Turning a knob on top must raise and lower a microscope arm by 35 mm. This upright screw does it.

Datum: the top of a flanged thrust bush, z up. The bush has an 8 mm bore, and its lower end is at z −6.5. A 0.7 thick E-clip for a 6 mm groove must hold the screw down just beneath it. The arm has a bronze nut, M14 × 2 and 22 long, whose lower end travels from z 3.5 to 38.5. The knob's underside is at z 67.5. Its bore is 10 mm, 29 deep, and an M4 set screw enters it at z 87.5.

The arm weighs about 4 kg, all of it on the bush. Fingers turn the knob with less than 0.4 N m. The screw stands in a laboratory and must not rust. 60 a year.

The 40 N of the arm must reach the bush without the clip carrying any, so the screw stands on its own shoulder. The 14 mm thread begins right above a 7.95 journal, and that step rests on the bush.

The thread runs from z 0 to 67.5. The nut's upper end gets to 60.5, so it never runs off. Below the bush a groove 6 across takes the clip, 0.1 under the bush's end, enough to turn freely and little enough not to be felt. The journal ends 9 below the shoulder.

On top a 9.95 spigot, 26 long, takes the knob, which lands on the thread's end face. An 8 long flat, 1 deep, lies under the set screw. It carries the turning load and keeps the screw's burr out of the bore.

All of it is turned from 303, which cuts cleanly, and passivated; the flat is milled.

CAD program (build123d, mm):

```python
"""Coarse screw. Stands on its shoulder at z = 0."""

from build123d import *

RIGHT = (1, 0, 0)
BACK = (0, 1, 0)
UP = (0, 0, 1)
CUT = Mode.SUBTRACT
LEAD_IN = 0.4
PLAY = 0.05  # a shaft under its hole
SADDLE_Z = 293
SADDLE_T = 8
COARSE_D = 14
KNOB_Z = 370
KNOB_SCREW_Z = 20
KNOB_BORE = 10


def work_plane(axis, at):
    """Across an axis; its two coordinates are the other two, in the order x, y, z."""
    return {"x": Plane.YZ.offset(at), "y": Plane.XZ.offset(-at), "z": Plane.XY.offset(at)}[axis]


def outline(points, plane):
    """A closed sketch through (u, v) or (u, v, corner radius)."""
    with BuildSketch(plane) as sketch:
        Polygon(*[p[:2] for p in points], align=None)
        for p in points:
            if len(p) > 2 and p[2]:
                fillet(sketch.vertices().sort_by_distance(p[:2])[0], p[2])
    return sketch.sketch


def prism(axis, points, start, end, mode=Mode.ADD):
    extrude(outline(points, work_plane(axis, start)), end - start, dir={"x": RIGHT, "y": BACK, "z": UP}[axis], mode=mode)


def rect(u0, u1, v0, v1, r=0):
    return [(u0, v0, r), (u1, v0, r), (u1, v1, r), (u0, v1, r)]


def block(x0, x1, y0, y1, z0, z1, r=0, mode=Mode.ADD):
    prism("z", rect(x0, x1, y0, y1, r), z0, z1, mode)


def turned(steps, mode=Mode.ADD):
    """Revolves (diameter, z) or (diameter, z, corner radius) about z."""
    revolve(outline([(p[0] / 2, *p[1:]) for p in steps], Plane.XZ), Axis.Z, mode=mode)


def shaft(*steps, bore=0, edge=LEAD_IN):
    """Revolves lengths (diameter, from, to), one after the other up z, and chamfers each outer corner."""
    points = [(bore, steps[0][1])]
    for k, (d, z0, z1) in enumerate(steps):
        below, above = (steps[i][0] if 0 <= i < len(steps) else 0 for i in (k - 1, k + 1))
        points += [(d - 2 * edge, z0), (d, z0 + edge)] if d > below + 2 * edge else [(d, z0)]
        points += [(d, z1 - edge), (d - 2 * edge, z1)] if d > above + 2 * edge else [(d, z1)]
    turned(points + [(bore, steps[-1][2])])


knob = KNOB_Z - SADDLE_Z - SADDLE_T - 1.5
with BuildPart() as screw:
    shaft((8 - PLAY, -9, -7.35), (6, -7.35, -6.6), (8 - PLAY, -6.6, 0), (COARSE_D, 0, knob), (KNOB_BORE - PLAY, knob, knob + 26))
    block(-3.5, 3.5, KNOB_BORE / 2 - 1, KNOB_BORE, knob + KNOB_SCREW_Z - 4, knob + KNOB_SCREW_Z + 4, mode=CUT)

result = screw.part
```
